Design the round ground pin for a NEMA 5-15 wall plug. The plug's plastic disc holds it, and a brass strap inside the disc takes the current onward.

Measured from the disc's wall-side face:
- Outside, the pin is 4.8 mm in diameter and reaches at least 3.2 mm further than the blades, which are 16.5 long.
- The strap lies between 1.5 and 3.0 mm inside, with a 2.8 mm hole on the pin's axis.
- The disc's back is at 4.2, and nothing may stand out of it.
- Pin and strap are joined for good before the disc is made, and the joint must carry a ground fault.
- The tip must find a 5.4 mm hole by itself.
- Pull up to 67 N, push up to 200 N.
- 500,000 a year.

A round pin with a thinner tail suits cold heading, which wastes almost no metal at this volume. It is brass, nickel plated.

The pin projects 20 mm, 3.5 more than the blades. The nose is rounded by 2.3 mm, nearly a hemisphere, so that it slips into the hole.

Inside the disc the full diameter ends at 1.5 mm in a shoulder against the strap. The tail is headed at 2.7 mm, so that it drops through the strap's hole, and is riveted over, which swells it to the 2.8 mm drawn and fills the hole. The shoulder's ring of 11.9 mm² takes the push, and the riveted head the pull.

The head is 4.2 across and 1.2 high and ends level with the disc's back. Its metal and the swelling in the hole take 3.0 mm of tail beyond the strap, 1.1 diameters, which upsets without buckling.

The part in CadQuery (millimetres):

```python
"""Ground pin, riveted. z = 0 lies 0.2 mm inside the disc's wall-side face, and z rises into the disc."""

import cadquery as cq

PIN_D = 4.8
PIN_L = 20
PIN_NOSE = 2.3
DISC_FACE = -0.2
DISC_T = 4
FOOT_Z = 2.8
LINK_T = 1.5
RIVET_D = 2.8
RIVET_HEAD = 4.2


def post(d, z0, z1):
    """A boss, d across, from z0 to z1."""
    return cq.Workplane("XY", origin=(0, 0, z0)).circle(d / 2).extrude(z1 - z0)


result = (
    post(PIN_D, DISC_FACE - PIN_L, FOOT_Z - LINK_T)
    .faces("<Z")
    .edges()
    .fillet(PIN_NOSE)
    .union(post(RIVET_D, FOOT_Z - LINK_T, FOOT_Z))
    .union(post(RIVET_HEAD, FOOT_Z, DISC_T))  # riveted over the strap
)
```
